Crates stacked above the headboard of an orchard carrier need a guard at the front, which people will also grab and lean on with up to 500 N at its top. It stands in two 22.4 mm holes, 445 mm to each side of the middle, in 4 mm plates on top of hollow posts with 26 mm square inside; from the plates' top face as datum, it should line up with side rails of 22 mm diameter whose centre line is 197.5 mm up. Low branches brush over it in all weathers, and 200 are needed a year.

One bent tube makes both legs and the top rail without a joint that could catch branches. The holes and the side rails call for 22 mm, so only the wall is open. With 2 mm, each leg has a section modulus of 577 mm³. The 500 N push at 197.5 mm gives 49 N m a leg, or 86 MPa. The top rail is bent harder when the push comes at its middle: if the legs gave its ends no hold against twisting, it would take 250 N × 445 mm, which is 111 N m, or 193 MPa. S235 yields at 235 MPa, so it carries even that.

The top corners are cut off by slanting runs at about 25 degrees, so that a branch slides up and over instead of hooking on. This makes four bends. All have a 40 mm radius on the centre line, so one bending die does the whole hoop.

The legs run straight down and end 26.5 mm below the plates' top face. The holes place the feet, but their play lets the hoop lean nearly 5 degrees, or 16 mm at the top, and nothing stops the legs from sliding deeper. So a fixture must hold the hoop upright, with its top rail's centre line 197.5 mm up, while the legs are welded.

CAD program (build123d, mm):

```python
"""Front hoop. z = 0 is the ground; the plates' top face lies at z = 888.5."""

from build123d import *

CUT = Mode.SUBTRACT
POST_X = 445
RIM_Z = 882
HOOP_D, HOOP_WALL, HOOP_R, HOOP_Z = 22, 2, 40, 1086
FRONT_HOOP = [(-POST_X, RIM_Z - 20), (-POST_X, 997), (-258, HOOP_Z), (258, HOOP_Z), (POST_X, 997), (POST_X, RIM_Z - 20)]
plane = Plane.XZ
points = FRONT_HOOP

with BuildPart() as part:
    with BuildLine(plane) as path:
        FilletPolyline(*points, radius=HOOP_R)
    with BuildSketch(Plane(plane.from_local_coords(points[0]), z_dir=(0, 0, 1))):
        Circle(HOOP_D / 2)
        Circle(HOOP_D / 2 - HOOP_WALL, mode=CUT)
    sweep(path=path.line)

result = part.part
```
